In this slit valve a yoke rolls two toothed cranks along fixed racks, and each crank drives one gate shaft through a pair of links. Design the crank. Datum: its pin in the yoke; forward is toward the gate.

- Yoke: fork 10.2 mm wide, 6 mm pin. It moves back 55 mm to open.
- Links: 6 mm pin, 25 mm from the yoke's pin. Shut, it lies 75° from forward, toward the rack.
- Both pins turn in lined bushes, 8 mm outside and 10 mm long.
- Rack: module 1.5, 20°, pitch line 25.5 mm from the datum. In front of the tooth that meshes when shut, it is cut back to 5.5 mm beyond the pitch line.
- Piston rod: 9.93 mm across, its axis 30.5 mm from the datum on the side away from the rack.

When shut, the links press back with 1,500 N, which one tooth must carry. One million cycles, greased, 10 to 60 °C. 600 a year.

The hardest moment is when the valve is shut, with 1,500 N on one tooth. Its root sees 1,500 / (10 x 1.5 x 0.37) = 270 MPa, a million times over, so I take 42CrMo4 and harden it.

That tooth stands 15° from the crank's arm and grows out of it. The link pin is then only 6.6 mm from the pitch point, and the force passes almost straight from pin to rack, with little left for the yoke.

The pitch radius of 25.5 mm belongs to a wheel of 34 teeth. The stroke uses 55 / 4.71 = 11.7 pitches, so I keep 13 teeth and leave out the rest of the wheel.

The arm is 12 mm wide, which leaves 2 mm of steel around each 8 mm bore. When shut, its end clears the rack's cut-back by 0.85 mm; when open, it passes the piston rod by 0.8 mm.

The arm would stand in a hob's way. I harden the blank, grind it to 10 mm and wire cut teeth and bores together, so hardening cannot shift them.

CAD program (CadQuery, mm):

```python
"""Gear sector. Gear sector with its crank arm along x; the first tooth, which grows out of the arm, is in mesh when the valve is shut."""

import math
import cadquery as cq


def polar(radius, degrees):
    return radius * math.cos(math.radians(degrees)), radius * math.sin(math.radians(degrees))


MODULE, TEETH, CUT_TEETH, PRESSURE_ANGLE, BACKLASH, SECTOR_T = 1.5, 34, 13, 20, 0.15, 10
PITCH_R, TOOTH_PITCH = MODULE * TEETH / 2, MODULE * math.pi
CRANK, CRANK_ANGLE, ARM_R = 25, 75, 6  # the pin ends near the pitch point, where it barely advances; dead centre is at 68 degrees
PIVOT_D = 8


def flank(radius, middle, side):
    """Point on an involute flank of the tooth that stands at the angle middle."""
    def involute(r):
        a = math.acos(min(1, PITCH_R * math.cos(math.radians(PRESSURE_ANGLE)) / r))
        return math.tan(a) - a
    half = (TOOTH_PITCH / 2 - BACKLASH) / (2 * PITCH_R) + involute(PITCH_R) - involute(radius)
    return polar(radius, middle + side * math.degrees(half))


root, foot, tip = PITCH_R - 1.25 * MODULE, PITCH_R - 0.8 * MODULE, PITCH_R + MODULE
teeth = [90 - CRANK_ANGLE + k * 360 / TEETH for k in range(CUT_TEETH)]

plan = (
    cq.Workplane("XY")
    .moveTo(0, 0)
    .lineTo(tip, 0)
    .lineTo(*flank(tip, teeth[0], 1))
    .threePointArc(flank(PITCH_R, teeth[0], 1), flank(foot, teeth[0], 1))
    .lineTo(*flank(root, teeth[0], 1))
)
for before, a in zip(teeth, teeth[1:]):
    plan = (
        plan.threePointArc(polar(root, (before + a) / 2), flank(root, a, -1))
        .lineTo(*flank(foot, a, -1))
        .threePointArc(flank(PITCH_R, a, -1), flank(tip, a, -1))
        .lineTo(*flank(tip, a, 1))
        .threePointArc(flank(PITCH_R, a, 1), flank(foot, a, 1))
        .lineTo(*flank(root, a, 1))
    )
sector = plan.close().extrude(SECTOR_T / 2, both=True)

# every tooth root but the last, where the sector ends
sector = (
    sector.edges("|Z")
    .filter(lambda e: abs(math.hypot(e.Center().x, e.Center().y) - root) < 0.01)
    .sort(lambda e: e.Center().x)[1:]
    .fillet(0.3 * MODULE)
)

arm = (
    cq.Workplane("XY")
    .center(CRANK / 2, 0)
    .slot2D(CRANK + 2 * ARM_R, 2 * ARM_R)
    .extrude(SECTOR_T / 2, both=True)
)

result = (
    sector.union(arm)
    .faces(">Z")
    .workplane(origin=(0, 0, 0))
    .pushPoints([(0, 0), (CRANK, 0)])
    .hole(PIVOT_D)
)
```
